A lamp head on a wagon rises 200 mm out of a hollow post, and the mast carries it and its 2.8 mm cable. The mast slides and turns in a sleeve with a bore of 16.1 mm at its top, whose foot lies 45.5 mm below the head when stowed; a rubber ring of 15.3 mm bore above it provides friction. Stops at the sleeve's foot work on a 3 mm cross pin near the mast's lower end. The head's hollow spigot, 13.4 mm across and 14 mm long, is bonded into the top. Someone may knock the raised head with 30 N, 225 mm above the sleeve. Below the stowed head the post is free for 280 mm. Dew is normal; 20,000 a year.

The sleeve, ring and spigot together describe a standard tube, 15.875 mm outside with a 1.2 mm wall, so the mast is sawn from stock and needs no die of its own. It runs with 0.25 mm of play at the sleeve's top, and the ring is 0.6 mm tighter than the tube and holds it at any height.

The length adds up from the neighbours: 45.5 mm to the sleeve's foot, 200 mm of lift and 9.5 mm for the pin and the end below it, together 255 mm.

A knock bends it with 30 × 0.225 = 6.8 Nm. The tube's modulus is 189 mm³, so the stress is 36 MPa, easy for 6063-T6.

One 3 mm hole is drilled through both walls, 8 mm from the foot. With the pin in place about 5 mm stays open on each side of it inside the tube, and the cable passes there. Anodising keeps the sliding surface smooth.

The model, in CadQuery:

```python
"""Lantern mast."""

import cadquery as cq

LANTERN = (84, 33, 44)
LANTERN_LIFT = 200
MAST_D, MAST_WALL = 15.875, 1.2
WELL_DEEP = 47
SLEEVE_LONG = 40
MAST_LONG = WELL_DEEP - LANTERN[2] + 2.5 + SLEEVE_LONG + LANTERN_LIFT + 9.5

MAST_PIN = 8

mast = (
    cq.Workplane("XY")
    .circle(MAST_D / 2)
    .circle(MAST_D / 2 - MAST_WALL)
    .extrude(MAST_LONG)
)
pin_hole = (
    cq.Workplane("YZ", origin=(0, 0, MAST_PIN))
    .circle(3 / 2)
    .extrude(MAST_D, both=True)
)

result = mast.cut(pin_hole)
```
